A drone drags two hinged rods through rice, and each has a spring as its knee. Design the piece that fixes the spring to the end of the upper tube.

The tube is carbon, 30 mm outside and 28 inside, open at its end. The spring is close-wound, 23 mm outside, of 3.5 mm wire. Its three end coils are to be bonded in; the next three must stay free to bend. A rubber boot covers the knee, and its cuff has a 30 mm bore and is 8 mm long.

The knee bends up to 75 degrees in any direction, with 4.3 N m at the end of its travel. A caught rod also pulls with about 25 N. Dew, pollen and temperatures from -15 to 50 °C are normal. The yearly need is 40.

The 4.3 N m has to pass from three coils into a thin carbon tube. I put the bonded coils inside the tube's end, so the tube backs the nylon round them, which is only 2.2 mm thick there.

A spigot 27.6 mm across and 40 mm long is bonded into the tube. Outside the tube remains a collar 30 mm across and 8 mm long, which is the seat for the boot's cuff.

The spring's socket is 21 mm deep. Its inner 10.5 mm is a straight bore of 23.2 mm for the three bonded coils. The outer 10.5 mm flares by 8 degrees to each side, so the next three coils can start to bend instead of kinking over a sharp edge. That part must be kept free of glue. Behind the spring, a 19 mm hole saves mass and leaves a shoulder for the last coil.

It is sintered in PA12 lying down, so the layers run along the rod and bending doesn't pull them apart.

The model, in CadQuery:

```python
"""Rod collar. Bonded into the upper rod; its socket takes the spring's upper coils."""

import math
import cadquery as cq

SOCKET_PLAY = 0.4  # of the printed spigot in the tube's bore
TUBE_D = 30
TUBE_BORE = 28
ROD_COLLAR = 8
ROD_SPIGOT = 40
KNEE_WIRE = 3.5
KNEE_D = 23
KNEE_DEAD = 3
COLLAR_MOUTH = 3 * KNEE_WIRE
KNEE_FLARE = 8
KNEE_SEAT = KNEE_DEAD * KNEE_WIRE


def turned(corners):
    """Revolves a section of (radius, z) about z."""
    return cq.Workplane("XZ").polyline(corners).close().revolve(360, (0, 0, 0), (0, 1, 0))


def knee_socket(mouth):
    """The room for one end of the spring: a flared mouth, kept free of glue, and behind it the seat of the bonded coils."""
    r, depth = (KNEE_D + 0.2) / 2, mouth + KNEE_SEAT
    return turned([(0, 0), (r + mouth * math.tan(math.radians(KNEE_FLARE)), 0), (r, mouth), (r, depth), (0, depth)])


spigot, socket = (TUBE_BORE - SOCKET_PLAY) / 2, knee_socket(COLLAR_MOUTH)
result = (
    turned([(0, -ROD_COLLAR), (TUBE_D / 2, -ROD_COLLAR), (TUBE_D / 2, 0), (spigot, 0), (spigot, ROD_SPIGOT - 1), (spigot - 1, ROD_SPIGOT), (0, ROD_SPIGOT)])
    .cut(socket.translate((0, 0, -ROD_COLLAR)))
    .cut(cq.Workplane("XY").circle((KNEE_D - KNEE_WIRE - 0.5) / 2).extrude(ROD_SPIGOT))
)
```
